- Joins a small motor's magnet ring to its shaft, and holds the magnet that an angle sensor reads.
- From the ring's front face, z = 0: the ring has a 17 mm bore and is 10 mm long.
- A fixed bearing boss, 12 mm across, stands inside it up to z = 6.
- The shaft ends in a 3.5 mm knurl from z = 6.7 to 10.5; there its 4 mm journal ends in a shoulder, which sets the part's place. A shim on the bearing, 5.6 mm across, also ends at z = 6.7.
- Sensor magnet: 5 mm across, 2 mm high, on the axis from z = 10.7.
- Behind is a fixed wall at z = 12.5 with a 10 mm hole.
- 0.28 N m at peak, 5,250 rpm, warm from the motor.
- 6,000 needed yearly.

The bearings sit inside the rotor, so the hub becomes a cup over them. Its bore is 14 mm, which leaves 1 mm round the fixed boss, and its outside 16.97 mm, which leaves a thin film for bonding the magnet ring. The wall between is 1.5 mm. A 19 mm shoulder stops the ring at z = 10.

The cup's floor is 4 mm thick and has a 3.48 mm hole, pressed on the knurl down to the shaft's shoulder. At peak the knurl takes 0.28/0.00175 = 160 N, about 4 MPa over its surface. I use 7075-T6 for its strength round that press fit.

On the back a 7 mm boss has a 5.2 mm pocket for the sensor magnet. It ends at z = 12.2, short of the wall, and the magnet stands 0.5 mm out, into the wall's hole and toward the sensor. Rotor seat and shaft hole are turned in one chucking, so the ring runs true.

The model, in CadQuery:

```python
"""Rotor hub. The magnet ring's front face, the brief's z = 0, is at z = -2.4 here."""

import cadquery as cq

LEAD_IN = 0.3
DRIVE_CHEEK = 23
MAGNET_PLAY = 0.2
FIRST_WIDTH, SECOND_WIDTH, GEAR_GAP = 4, 6, 0.1
PLANET_SHIM, THRUST_WASHER = (3.1, 6, 0.2), (12, 26, 0.3)
CARRIER_T = 2
FLANGE_T = 4.1
SHIELD_T = 1
SHIELD_LIP = (7.6, 0.7)
ROTOR_BEARING, WAVE_WASHER, ROTOR_SHIM = (4, 9, 4), (7, 8.8, 0.1, 1), (4.1, 5.6, 0.5)  # 684; washer: bore, outside, sheet, working height
STACK_L = 10
WINDING_L = 2
ROTOR_BORE = 17
WINDING_GAP = 0.5
HUB_BORE = 14
HUB_HOLE_D = 3.48
HUB_SHOULDER = (19, 0.7)
SENSOR_MAGNET = (5, 2)
FLANGE_FLOOR = -DRIVE_CHEEK + FLANGE_T
SECOND_Z = FLANGE_FLOOR + PLANET_SHIM[2] + GEAR_GAP
CARRIER_Z = SECOND_Z + SECOND_WIDTH + GEAR_GAP
FIRST_Z = CARRIER_Z + CARRIER_T + GEAR_GAP
THRUST_Z = FIRST_Z + FIRST_WIDTH + 2 * GEAR_GAP
SHIELD_Z = THRUST_Z + THRUST_WASHER[2]
FRONT_BEARING_Z = SHIELD_Z + SHIELD_LIP[1]
REAR_BEARING_Z = FRONT_BEARING_Z + ROTOR_BEARING[2] + WAVE_WASHER[3]
HUB_FLOOR = REAR_BEARING_Z + ROTOR_BEARING[2] + ROTOR_SHIM[2]
STACK_Z = SHIELD_Z + SHIELD_T + WINDING_GAP + WINDING_L
MAGNET_Z = STACK_Z + STACK_L + HUB_SHOULDER[1]


def half_section(*corners):
    """The sketch that a round piece is revolved from: (diameter, z) at each corner."""
    return cq.Workplane("XZ").polyline([(d / 2, z) for d, z in corners]).close()


HUB_D, HUB_END, MAGNET_BOSS_D = ROTOR_BORE - 0.03, MAGNET_Z + SENSOR_MAGNET[1] - 0.5, SENSOR_MAGNET[0] + 2

shoulder, pocket = STACK_Z + STACK_L, SENSOR_MAGNET[0] + MAGNET_PLAY
hub = half_section(
    (HUB_BORE, STACK_Z), (HUB_D - 2 * LEAD_IN, STACK_Z), (HUB_D, STACK_Z + LEAD_IN), (HUB_D, shoulder),
    (HUB_SHOULDER[0], shoulder), (HUB_SHOULDER[0], MAGNET_Z), (MAGNET_BOSS_D, MAGNET_Z),
    (MAGNET_BOSS_D, HUB_END), (pocket, HUB_END), (pocket, MAGNET_Z),
    (HUB_HOLE_D, MAGNET_Z), (HUB_HOLE_D, HUB_FLOOR), (HUB_BORE, HUB_FLOOR),
).revolve(360, (0, 0, 0), (0, 1, 0))

result = hub
```
